Design the conducting cage for the rotor of a four-pole, 50 Hz induction motor that should give 5.1 N m at about 1,400 rpm.

The rotor core is a stack of steel sheets, 74.4 mm outside, 25 mm bore, 90 mm long; its slots will be punched to suit your bars, but must stay closed at the rim. The stator round it has 24 slots and a 75 mm bore. Its coil heads start at 38.3 mm radius. At the front a bearing hub stands 20 mm from the core's end, and at the rear 25 mm. A 27 mm shaft collar meets the core's front end.

The rotor is balanced after assembly, so the cage needs somewhere to fix weights at both ends. Our foundry doesn't pour pure aluminium. 2,500 a year.

Cast straight into the core, bars and end rings become one piece with no joints to burn. As pure aluminium isn't available, I take A356. It conducts at only about 40 % of copper's level, so the sections are generous.

There are 22 bars, a different number from the 24 stator slots, twisted by one stator slot (15°) over the length, so that the rotor doesn't lock or hum at particular positions. Each bar tapers from 5 mm wide near the rim to 2.6 mm inside, which keeps the steel between bars parallel. A 0.5 mm bridge of steel closes each slot and holds the metal in while it is poured.

The end rings run from 21 to 36.9 mm radius and are 13 mm high. A ring carries about 1.8 times one bar's current on more than four times its section. Eight tapered pegs, 5 mm long, on each ring take balancing washers. Ring and peg together stand 18 mm out, 2 mm clear of the front hub.

CAD program (build123d, mm):

```python
"""Rotor cage."""

from math import acos, degrees
from build123d import *

CORE_L = 90
STATOR_SLOTS = 24
ROTOR_BARS = 22
END_RING = (21, 36.9, 13)
BALANCE_PEGS = 8
BAR_ENDS, SKEW = {34.2: 5, 26: 2.6}, 360 / STATOR_SLOTS  # radius: width; the teeth between the bars are parallel
UP = (Align.CENTER, Align.CENTER, Align.MIN)


def outline(points, plane=Plane.XZ):
    """A sketch through points (u, v) or (u, v, corner radius)."""
    with BuildSketch(plane) as sketch:
        with BuildLine():
            Polyline([p[:2] for p in points], close=True)
        make_face()
        for u, v, radius in (p for p in points if len(p) == 3):
            fillet(sketch.vertices().sort_by_distance((u, v, 0))[0], radius)
    return sketch.sketch


def facing_back(z):
    return Plane.XY.offset(z)


def facing_front(z):
    return Plane((0, 0, z), (-1, 0, 0), (0, 0, -1))


def rotor_bars():
    """Tapered bars, skewed by one stator slot."""
    (outer, wide), (inner, narrow) = BAR_ENDS.items()
    flank = degrees(acos((narrow - wide) / 2 / (outer - inner)))
    with BuildSketch() as section:
        with BuildLine():
            top, root = CenterArc((outer, 0), wide / 2, -flank, 2 * flank), CenterArc((inner, 0), narrow / 2, flank, 360 - 2 * flank)
            Line(top @ 1, root @ 0)
            Line(root @ 1, top @ 0)
        make_face()
    bar = Solid.extrude_linear_with_rotation(section.face(), (0, 0, 0), (0, 0, CORE_L), SKEW)
    return [Rot(Z=k * 360 / ROTOR_BARS) * bar for k in range(ROTOR_BARS)]


def end_rings():
    """Their pegs take the balancing washers."""
    inner, outer, height = END_RING
    with BuildPart() as rings:
        revolve(outline([(inner, 0), (outer, 0), (outer - 0.3, -height, 1), (inner + 0.7, -height, 1)]), Axis.Z)
        with Locations(facing_front(-height)), PolarLocations((inner + outer) / 2, BALANCE_PEGS, 180 / BALANCE_PEGS):
            Cone(2.3, 2, 5, align=UP)
        mirror(about=facing_back(CORE_L / 2))
    return rings.part


bars, rings = rotor_bars(), end_rings()
with BuildPart() as cage:
    add(rings)
    add(bars)

result = cage.part
```
